Design the bearing housing for the upright post that swings a fraction collector's arm. The mounting plate's top face is zero height.

Below, it locates in a 24 mm hole through the 3 mm plate. Three M3 x 8 screws come up through the plate on a 33 mm circle, at 30, 150 and 270 degrees. Two flanged bushes guide the post: 16 mm outside, 7 mm long under a flange of 22 x 3. One enters from each end, with flange seats at -2.8 and +59 mm.

A plastic deck surrounds the housing with a 23.2 mm hole, from 50.5 to 53.5 mm up. A foam washer, 22 inside, 27 outside and 3 thick, must be squeezed by 0.9 mm against the deck's underside.

Worst load: 50 N sideways on the post, 256.5 mm up. Buffer may drip on the deck. Yearly need: 600.

All the faces are round and share one axis, so I turn the housing from aluminium 6061-T6. One 16 mm bore runs right through and is reamed in one pass, which keeps both bushes in line.

From the plate up there is a spigot of 23.96 x 2.8 mm, a flange of 42 x 5 with three M3 threads, a body of 27 mm and a neck of 22 mm. The body ends at 48.4 mm. That leaves 2.1 mm under the deck for the 3 mm washer, the squeeze asked for. The neck passes the deck with 0.6 mm all round and ends 5.5 mm above it, so drips on the deck do not run into the bore.

The shove puts 50 N x 251.5 mm, or 12.6 N m, on the body just above the flange. Over 1,690 mm³ that is 7 MPa. The screw at the worst place pulls with about 280 N, which five millimetres of M3 thread in aluminium carry.

The model, in CadQuery:

```python
"""Post housing."""

import cadquery as cq

DECK = 128.5
WALL = 3
PLATE_Z, PLATE_T = 72, 3
PLATE_TOP = PLATE_Z + PLATE_T
HOUSING_TOP = 134
HOUSING_PCD = 33
PILOT_L = 2.8
BUSH_D = 16
POST_PILOT, POST_FLANGE_D, POST_FLANGE_T, POST_HOUSING_D, POST_NECK = 24, 42, 5, 27, 22
SEAL_T, SEAL_SQUEEZE = 3, 0.9
SEAL_Z = DECK - WALL - SEAL_T + SEAL_SQUEEZE
RUN = 0.04
EDGE = 0.4

top = HOUSING_TOP - PLATE_TOP
shoulder = SEAL_Z - PLATE_TOP

pilot = (
    cq.Workplane("XY", origin=(0, 0, -PILOT_L))
    .circle((POST_PILOT - RUN) / 2)
    .extrude(PILOT_L)
    .faces("<Z")
    .edges()
    .chamfer(EDGE)
)

flange = (
    cq.Workplane("XY")
    .circle(POST_FLANGE_D / 2)
    .extrude(POST_FLANGE_T)
    .edges("%CIRCLE")
    .chamfer(EDGE)
    .faces(">Z")
    .workplane(origin=(0, 0, POST_FLANGE_T))
    .polarArray(HOUSING_PCD / 2, 30, 360, 3)
    .hole(3)
)

body = (
    cq.Workplane("XY", origin=(0, 0, POST_FLANGE_T))
    .circle(POST_HOUSING_D / 2)
    .extrude(shoulder - POST_FLANGE_T)
    .faces(">Z")
    .edges()
    .chamfer(EDGE)
)

neck = (
    cq.Workplane("XY", origin=(0, 0, shoulder))
    .circle(POST_NECK / 2)
    .extrude(top - shoulder)
    .faces(">Z")
    .edges()
    .chamfer(EDGE)
)

# A bore with a lead-in chamfer at its lower and upper end.
result = (
    pilot.union(flange)
    .union(body)
    .union(neck)
    .faces(">Z")
    .workplane(origin=(0, 0, top))
    .hole(BUSH_D)
    .faces("<Z or >Z")
    .edges(cq.selectors.RadiusNthSelector(0))
    .chamfer(EDGE)
)
```
